A rover hangs from a parafoil by two of these, one on each side of its top deck. In each, a 1.5 mm release line crosses fore and aft like a pin, and two loops, a riser's and a brake line's, hang on it. Once burnt, the line must slide out freely. Datum: the line's crossing, on the deck's surface.

- Line: 3 mm above the deck.
- Two M3 screws: 8 outboard, ±13.5 fore and aft.
- Ceramic eyelet for the brake line: barrel 6.5 × 2.5, flange 9 × 1.2 on its outboard side, axis pointing inboard, 4.8 up, flange seat 6.5 inboard.
- A 5.6 mm screw head stands 2 inboard and 17 to one side; the side differs between left and right.
- Deck edge: 21 outboard. Next part inboard: 18.
- Pull: 250 N at the line, up and inward at 45°.
- Four a year, outdoors.

The line needs support close on both sides of the loops, so two 4 mm cheeks stand 12 mm apart; the eyelet's 9 mm flange also fits between them. Each cheek has a 3 mm hole for the 1.5 mm line, with its mouths rounded to 1 mm so that the cut end doesn't snag.

The pull lifts the inboard end. I therefore run the heel out to 16 mm, 8 beyond the screws. About the heel the moment is 177 × 16 − 177 × 3 = 2,300 N mm, so the two screws share about 290 N.

The foot is 4 mm thick and 36 wide, and starts 3.5 mm outboard, which clears the neighbouring screw head. The shape is symmetrical fore and aft, so one piece serves both sides, turned round.

A 2.5 mm nose wall holds the eyelet in a 6.7 mm hole and rises in a half-round above it. With cheeks, cross-holes and nose in one piece and four a year, nylon powder printing needs neither a mould nor several set-ups.

CAD program (CadQuery, mm):

```python
"""Riser fork. Drawn about the release line's crossing, x outward; the heel bears on the deck"""

import cadquery as cq

CORNER_R = 2
M3_CLEAR = 3.4
TOP_SCREW_X, TOP_SCREW_Y = 68, 13.5


def pair(at, x=0, y=0):
    return [(at[0] + side * x, at[1] + side * y) for side in (-1, 1)]


RISER_X = 60
LINE_Z = 3
LINE_HOLE = 3
LINE_MOUTH_R = 1
FORK_GAP, CHEEK_T, CHEEK_H, FORK_NOSE, FORK_HEEL = 12, 4, 7.5, 9, 16  # nose and heel from the line
FOOT_T, FOOT_W, FOOT_FRONT, BRAKE_EYE_Z, BRAKE_EYE_R, BRAKE_EYE_HOLE = 4, 36, 3.5, 4.8, 4.8, 6.7
EYELET_L = 2.5
FORK_W = FORK_GAP + 2 * CHEEK_T

screw_x, back = TOP_SCREW_X - RISER_X, EYELET_L - FORK_NOSE

fork = (
    cq.Workplane("XZ")
    .polyline([(-FORK_NOSE, 0), (FORK_HEEL, 0), (FORK_HEEL, FOOT_T), (screw_x + 2, CHEEK_H), (-FORK_NOSE, CHEEK_H)])
    .close()
    .extrude(FORK_W / 2, both=True)
)
gap = (
    cq.Workplane("XY")
    .box(FORK_NOSE + FORK_HEEL, FORK_GAP, CHEEK_H, centered=(False, True, False))
    .translate((back, 0, 0))
)
foot = (
    cq.Workplane("XY")
    .box(FORK_HEEL - FOOT_FRONT, FOOT_W, FOOT_T, centered=(False, True, False))
    .translate((FOOT_FRONT, 0, 0))
    .edges("|Z")
    .fillet(CORNER_R)
)
brake_eye = (
    cq.Workplane("YZ", origin=(-FORK_NOSE, 0, BRAKE_EYE_Z))
    .moveTo(BRAKE_EYE_R, 0)
    .threePointArc((0, BRAKE_EYE_R), (-BRAKE_EYE_R, 0))
    .close()
    .extrude(EYELET_L)
)
brake_eye_hole = (
    cq.Workplane("YZ", origin=(-FORK_NOSE, 0, BRAKE_EYE_Z))
    .circle(BRAKE_EYE_HOLE / 2)
    .extrude(EYELET_L)
)
line_hole = (
    cq.Workplane("XZ", origin=(0, 0, LINE_Z))
    .circle(LINE_HOLE / 2)
    .extrude(FORK_W, both=True)
)
screw_holes = (
    cq.Workplane("XY")
    .pushPoints(pair((screw_x, 0), y=TOP_SCREW_Y))
    .circle(M3_CLEAR / 2)
    .extrude(FOOT_T)
)

fork = fork.cut(gap).union(foot).union(brake_eye).cut(brake_eye_hole).cut(line_hole)
fork = fork.edges(cq.selectors.RadiusNthSelector(0)).fillet(LINE_MOUTH_R)

result = fork.cut(screw_holes)
```
